Hold a bought spray nozzle upright at the end of a multicopter's boom. Measure from the nozzle's axis.

- Boom: 10 mm tube, square to the nozzle, ending 15 mm from its axis. An M3 bolt crosses it level at 32 mm.
- Nozzle: an 18 mm shank enters from below, up to a shoulder 24 mm across flats. The shank is 25 mm long. Its first 13 mm above the shoulder are plain, and the rest is threaded M18 x 1.5.
- A 6 mm thick nut, 24 mm across flats, tightens from above. A hose elbow then seals on the shank's top face, and must not touch the nut.
- Knocks: 30 N on the nozzle, whose tip hangs 69 mm below the shoulder.
- Wet with chemical spray in use.
- 120 a year.

The nozzle's thread sets the height of the eye. Below 13 mm the nut would run out of thread before clamping; above 19 mm it would reach the elbow's seat. The eye is 18 mm high, which leaves 1 mm between nut and elbow.

The eye is 30 mm across with an 18.3 mm hole, so 5.85 mm of wall surrounds the shank, and nut and shoulder both find a full seat. A small lead-in on the underside guides the shank.

The boom's socket runs out to 46 mm and grips 31 mm of tube in a 10.3 mm bore, with about 3.5 mm of wall. An M3 bolt holds it; an 8 mm boss gives the bolt flat ends. A knock at the tip makes only 2 to 3 N m here.

PA12 doesn't corrode in the wet. At 120 a year it is printed, so the crossing bores need no mould with cores.

CAD program (build123d, mm):

```python
"""Nozzle holder."""

from build123d import *

CLEAR = {3: 3.4, 4: 4.5}  # ISO 273 clearance holes
PRINT_PLAY = 0.3
BOOM_D = 10
BOOM_END, BOOM_BOLT_X, BOOM_SOCKET_D, BOOM_SOCKET_L = 15, 32, 18, 46
EYE_D = 30
EYE_H = 18
NOZZLE_SHANK = 18
UP = (Align.CENTER, Align.CENTER, Align.MIN)
CUT = Mode.SUBTRACT


def rod(d, start, end, end_d=None, mode=Mode.ADD):
    """Adds or cuts a round between two points, tapered if end_d is given."""
    way = Vector(end) - Vector(start)
    with Locations(Plane(start, z_dir=way)):
        if end_d is None:
            Cylinder(d / 2, way.length, align=UP, mode=mode)
        else:
            Cone(d / 2, end_d / 2, way.length, align=UP, mode=mode)


def disc(d, z0, z1, end_d=None, mode=Mode.ADD):
    rod(d, (0, 0, z0), (0, 0, z1), end_d, mode)


def boom_eye(d):
    """Adds an eye with the boom's socket along +x."""
    disc(d, -EYE_H / 2, EYE_H / 2)
    rod(BOOM_SOCKET_D - 0.6, (0, 0, 0), (BOOM_SOCKET_L, 0, 0))
    rod(8, (BOOM_BOLT_X, -BOOM_SOCKET_D / 2, 0), (BOOM_BOLT_X, BOOM_SOCKET_D / 2, 0))


def boom_seat():
    rod(BOOM_D + PRINT_PLAY, (BOOM_END, 0, 0), (BOOM_SOCKET_L, 0, 0), mode=CUT)
    rod(BOOM_D + PRINT_PLAY + 1.2, (BOOM_SOCKET_L, 0, 0), (BOOM_SOCKET_L - 0.6, 0, 0), BOOM_D + PRINT_PLAY, CUT)
    rod(CLEAR[3], (BOOM_BOLT_X, -BOOM_SOCKET_D, 0), (BOOM_BOLT_X, BOOM_SOCKET_D, 0), mode=CUT)


with BuildPart() as holder:
    boom_eye(EYE_D)
    boom_seat()
    disc(NOZZLE_SHANK + PRINT_PLAY, -EYE_H / 2, EYE_H / 2, mode=CUT)
    disc(NOZZLE_SHANK + PRINT_PLAY + 1.2, -EYE_H / 2, 0.6 - EYE_H / 2, NOZZLE_SHANK + PRINT_PLAY, CUT)

result = holder.part
```
